The belly of a toy robot has a bay for a rechargeable pack of 150 g, which rests on the door. Parents open it for every charge; children shouldn't manage to without a tool.

Measure from the recess's front edge and its centre line.
- The recess is 54.4 mm wide, 95.8 mm long and 2 mm deep. At its rear a notch, 10 mm wide, runs on for another 7 mm. All corners are rounded to 1.5 mm.
- Behind the front edge, above a lip 2 mm thick, is a pocket 12 mm wide that reaches 3.8 mm forward. It is at least 3.6 mm high, and open to the bay behind.
- A threaded M3 insert sits 98.6 mm back on the centre line, sunk 1 mm below the notch's floor in a hole 6.3 mm wide. Its screw has to stay with the door.
- The outside must be flush, but for the screw's head.
- 150,000 a year.

One screw and one hook are the least that hold a door at both ends, so opening takes one tool and about ten turns: the screw's tip has to come back 5 mm, at 0.5 mm a turn.

The door is a flat ABS plate, 2 mm thick like the recess is deep, with 0.2 mm of play all round. At the front a tongue, 10 mm wide and 1.65 mm thick, reaches 2.8 mm over the lip with 0.15 mm to spare. The door swings in on it. The tongue's inner end slopes down into the plate.

At the rear an ear fills the notch and has a hole of 3.3 mm for a necked screw. A small washer behind the ear keeps that screw captive. The tongue's underside lies wholly ahead of the plate's edge, so the mould forms it without a slide. The gate is on top of the tongue, where nobody sees it.

CAD program (FreeCAD, mm):

```python
"""Battery door. Lies on z = 0 with its outside down: a tongue at one end, a screw at the other.
y runs to the rear, and y = 0 lies 48.2 mm behind the recess's front edge."""

import FreeCAD as App
import Part
from FreeCAD import Vector

WALL = 2
DOOR_SCREW = 3
BAY_X = 25.6
BAY_Y = (-47, 46)


def polygon(points):
    return Part.Face(Part.makePolygon(points + points[:1]))


def door_plan(half, span, play=0):
    half, y0, y1 = half + 1.6 - play, span[0] - 1.2 + play, span[1] + 1.6 - play
    points = [(-half, y0), (half, y0), (half, y1), (5 - play, y1), (5 - play, y1 + 7), (play - 5, y1 + 7), (play - 5, y1), (-half, y1)]
    return polygon([Vector(x, y, 0) for x, y in points])


def door_screw(span):
    return (0, span[1] + 4.4)


half = BAY_X
span = BAY_Y

door = door_plan(half, span, 0.2).extrude(Vector(0, 0, WALL))
door = door.makeFillet(1.5, [e for e in door.Edges if e.BoundBox.ZLength > WALL / 2])

tongue = [(span[0] - 1, 1), (span[0] + 2, 1), (span[0], 3.8), (span[0] - 4, 3.8), (span[0] - 4, 2.15), (span[0] - 1, 2.15)]
door = door.fuse(polygon([Vector(-5, y, z) for y, z in tongue]).extrude(Vector(10, 0, 0)))

x, y = door_screw(span)
door = door.cut(Part.makeCylinder((DOOR_SCREW + 0.3) / 2, 4, Vector(x, y, -1)))

result = door.removeSplitter()
Part.show(result)
```
